- Closes the rear end of a belt-driven linear module; carries the idler and tensions the belt.
- Datum: middle of the profile's lower edge at its end face. The profile is 54 wide, 50 high, with M4 threads at ±22 across, 5 and 45 up, and 3 mm dowels at ±14.5, 13.25 up.
- Idler axle: 10 diameter, 38 long, 25 up and 27.5 out from the profile. It must move 2.5 further out. It has M4 cross threads at ±14.5.
- Idler: 37 over its rims, 20 wide over their outer faces, 20.8 wide with shims. The belt's back runs at radius 18.4; its 1.2 mm teeth must not jump.
- Belt tension: 550 N in each of two runs at rest, up to 800 N when driving hard.
- Two stop buffers with 6 mm M4 studs face the profile at ±13.5, 37.5 up.
- A 54 × 55 lid closes the top, with M3 screws at ±18.5, 27.5 out.
- Dry indoor use; 400 a year.

The axle must slide under 1,100 N and the belt must stay in mesh. I mill the head from a 6061 block, 54 × 55 × 54 mm; a casting tool would not pay at 400 a year.

A 10.1 mm high slot, open toward the profile, guides the axle. It runs 35 mm deep, which gives the 2.5 mm of tensioning. Two M4 screws from the outer face pull the axle, each with up to 800 N, or 800/8.78 = 91 MPa. Their heads are sunk.

The pulley pocket is 21 mm wide, 0.1 mm more than the idler needs on each side. Its floor lies at 6 mm, 0.6 under the belt's back. That is half a tooth, so the belt cannot climb out. The pocket's 5 mm corners clear the idler's rims by 0.4 mm with the axle drawn out its full 2.5 mm, and leave 1.0 mm of metal beside the tension screws' heads. Corners of 6.5 mm would leave 1.6 mm there, but the rims would touch them, with no gap left.

Four long M4 screws hold the head. One dowel sits in a hole and the other in a slot, so their spacing need not be exact.

The model, in CadQuery:

```python
"""Idler head."""

import cadquery as cq

PITCH = {3: 0.5, 4: 0.7, 5: 0.8, 6: 1.0}
CLEARANCE = {3: 3.4, 4: 4.5, 5: 5.5, 6: 6.6}
COUNTERBORE = {3: 6.0, 4: 7.5, 5: 9.5, 6: 11.0}
RUN_OUT = 2.5  # pitches drilled below a blind thread
SMALL_LEAD_IN, DOWEL_SLOT = 0.3, 2
BASE_W = 54
BASE_PORTS = [(x, z) for x in (-22, 22) for z in (5, 45)]
BASE_DOWELS = [(-14.5, 13.25), (14.5, 13.25)]
HEAD_L = 55
HEAD_H = 54
AXLE_Z = 25
HEAD_POCKET_W, HEAD_WALL, HEAD_FLOOR, HEAD_CORNER = 21, 2.5, 6, 5  # the floor lies half a tooth under the belt, so that it can't jump; the corners clear the idler's rims when it is drawn right out
HEAD_LID_X, HEAD_GRIP = 18.5, 45
AXLE_Y = HEAD_L / 2
B6900 = (10, 22, 6)
IDLER_AXLE_L, TENSION_X, TENSION_WAY = 38, 14.5, 2.5
BASE_BUFFERS = [(-13.5, 37.5), (13.5, 37.5)]
STUD_L = 6

# Sketch planes for the ends (x, z), both with their normals toward -y, and for the top
FRONT = cq.Workplane("XZ")
REAR = cq.Workplane("XZ", origin=(0, HEAD_L, 0))
TOP = cq.Workplane("XY", origin=(0, 0, HEAD_H)).transformed(rotate=(180, 0, 0))


def tap(body, plane, points, size, depth):
    """Blind threaded holes; the plane's normal points into the body."""
    return (
        body.copyWorkplane(plane)
        .pushPoints(points)
        .circle(size / 2)
        .cutBlind(depth)
        .copyWorkplane(plane)
        .pushPoints(points)
        .circle((size - PITCH[size]) / 2)
        .cutBlind(depth + RUN_OUT * PITCH[size])
    )


def hole_and_slot(body, plane, points, d, depth):
    """Takes a pair of dowels: the hole locates, and the slot only keeps the piece from turning."""
    hole, slot = points[:1], points[1:]
    mouth = d + 2 * SMALL_LEAD_IN
    body = (
        body.copyWorkplane(plane)
        .pushPoints(hole)
        .circle(d / 2)
        .cutBlind(depth)
        .copyWorkplane(plane)
        .pushPoints(hole)
        .circle(mouth / 2)
        .cutBlind(SMALL_LEAD_IN, taper=45)
        .copyWorkplane(plane)
        .pushPoints(hole)
        .circle((d - 0.2) / 2)
        .cutBlind(depth + 0.7)
    )
    return (
        body.copyWorkplane(plane)
        .pushPoints(slot)
        .slot2D(DOWEL_SLOT + d, d)
        .cutBlind(depth)
        .copyWorkplane(plane)
        .pushPoints(slot)
        .slot2D(DOWEL_SLOT + mouth, mouth)
        .cutBlind(SMALL_LEAD_IN, taper=45)
    )


def head_body():
    """The head before the axle's slot and the tension screws' holes are cut. The outer face is at y = 0, the profile's end face at y = 55."""
    pocket = (  # pulley pocket
        cq.Workplane("XY", origin=(0, HEAD_WALL + HEAD_L, HEAD_FLOOR))
        .rect(HEAD_POCKET_W, 2 * HEAD_L)
        .extrude(HEAD_H)
        .edges("|Z")
        .fillet(HEAD_CORNER)
    )
    head = (
        cq.Workplane("XY")
        .box(BASE_W, HEAD_L, HEAD_H, centered=(True, False, False))
        .cut(pocket)
        .copyWorkplane(FRONT)
        .pushPoints(BASE_PORTS)
        .cboreHole(CLEARANCE[4], COUNTERBORE[4], HEAD_L - HEAD_GRIP, HEAD_L)
    )
    head = hole_and_slot(head, REAR, BASE_DOWELS, 3, 5.5)
    head = tap(head, REAR, BASE_BUFFERS, 4, STUD_L + 1.5)
    return tap(head, TOP, [(-HEAD_LID_X, -AXLE_Y), (HEAD_LID_X, -AXLE_Y)], 3, 5)


AXLE_SLOT_W = B6900[0] + 0.1
AXLE_SLOT_END = AXLE_Y - B6900[0] / 2 - TENSION_WAY
TENSION_HEAD = 4.5

result = (
    head_body()
    .copyWorkplane(REAR)  # the idler's axle slides in here
    .pushPoints([(0, AXLE_Z)])
    .slot2D(IDLER_AXLE_L + AXLE_SLOT_W, AXLE_SLOT_W)
    .cutBlind(HEAD_L - AXLE_SLOT_END)
    .copyWorkplane(FRONT)
    .pushPoints([(-TENSION_X, AXLE_Z), (TENSION_X, AXLE_Z)])
    .cboreHole(CLEARANCE[4], COUNTERBORE[4], TENSION_HEAD, AXLE_SLOT_END)
)
```
